- Job: first gear of a reduction, on the shaft of a 5 kW traction motor.
- Datum: the gear case's joint plane; the motor lies on the positive side.
- Motor shaft: 19 mm, from its end at 13.5 mm to a 24 mm shoulder at 35 mm. Keyway for a 6 x 6 x 20 mm key, middle at 24.5 mm. The end has an M6 thread for a retaining washer.
- Mating wheel: spur, module 2, 62 teeth, 20°, face from 14 to 34 mm, axis 83 mm away.
- Motor and pinion enter the case together through a 52 mm hole.
- Torque: 60 N m peak, 16 N m continuous, both directions. Speed: up to 6000 rpm.
- Lubrication: oil carried up by the wheel.
- Quantity: 20 a year.

An 83 mm centre distance at module 2 leaves 21 teeth. The tips measure 46 mm across, so the pinion passes the 52 mm hole on its motor.

It is 22 mm long, from 13 to 35 mm, and covers the wheel's face by 1 mm at each end. It also stands 0.5 mm past the shaft's end, so the washer clamps the pinion against the shoulder and not the shaft.

Peak torque puts 60 / 0.021 = 2.9 kN on a tooth, about 216 MPa at its root over the 20 mm in mesh. Case-hardened 16MnCr5 carries that and resists wear at motor speed.

The bore is 18.986 mm, a light press on the shaft, and the key carries the torque, with about 180 MPa on its flanks at peak. The broached keyway lies under a tooth, with 5.8 mm of metal between its corners and the root circle. The blank is turned, broached, hobbed and hardened, then ground in the bore so that the teeth run true.

The part in CadQuery (millimetres):

```python
"""Motor pinion."""

import math
import cadquery as cq

LEAD_IN = 0.5
TIGHT = 0.014
KEYS = {6: (6, 3.5, 2.8), 8: (7, 4, 3.3)}  # DIN 6885 by width: height, depth in the shaft, depth in the hub
FAST = (2, 21, 62)
BACKLASH = 0.15
FAST_Y = (14, 34)
MOTOR_SHAFT = 19


def section(points):
    """An (r, z) outline, revolved about Z."""
    return cq.Workplane("XZ").polyline(points).close().revolve(360, (0, 0, 0), (0, 1, 0))


def bore_of(d, low, high):
    """A bore with a lead-in at each end."""
    r = d / 2
    return section([(0, low), (r + LEAD_IN, low), (r, low + LEAD_IN), (r, high - LEAD_IN), (r + LEAD_IN, high), (0, high)])


def teeth(module, count, shift=0, lash=BACKLASH):
    """The outline of an involute spur gear of 20 degrees, with a tooth on +X."""
    pressure, pitch_r = math.radians(20), module * count / 2
    base, tip, root = pitch_r * math.cos(pressure), pitch_r + module * (1 + shift), pitch_r - module * (1.25 - shift)
    involute = lambda angle: math.tan(angle) - angle
    thick = (module * (math.pi / 2 + 2 * shift * math.tan(pressure)) - lash) / (2 * pitch_r) + involute(pressure)
    half = lambda r: thick - involute(math.acos(min(base / r, 1)))
    polar = lambda r, angle: (r * math.cos(angle), r * math.sin(angle))
    radii = [root + (tip - root) * k / 6 for k in range(7)]
    step = 2 * math.pi / count
    outline = cq.Workplane("XY").moveTo(*polar(root, -half(root)))
    for k in range(count):
        middle = k * step
        rising, falling = ([polar(r, middle + sign * half(r)) for r in radii] for sign in (-1, 1))
        outline = (
            outline.spline(rising[1:], includeCurrent=True)
            .threePointArc(polar(tip, middle), falling[-1])
            .spline(falling[-2::-1], includeCurrent=True)
            .threePointArc(polar(root, middle + step / 2), polar(root, middle + step - half(root)))
        )
    return outline.close()


def hub_keyway(bore, width):
    """DIN 6885 keyway on +X, right through."""
    return cq.Workplane("XY").box(bore / 2 + KEYS[width][2], width, 2000, centered=(False, True, True))


low, high = FAST_Y[0] - 1, FAST_Y[1] + 1
result = (
    teeth(FAST[0], FAST[1])
    .extrude(high - low)
    .translate((0, 0, low))
    .cut(bore_of(MOTOR_SHAFT - TIGHT, low, high))
    .cut(hub_keyway(MOTOR_SHAFT, 6))
)
```
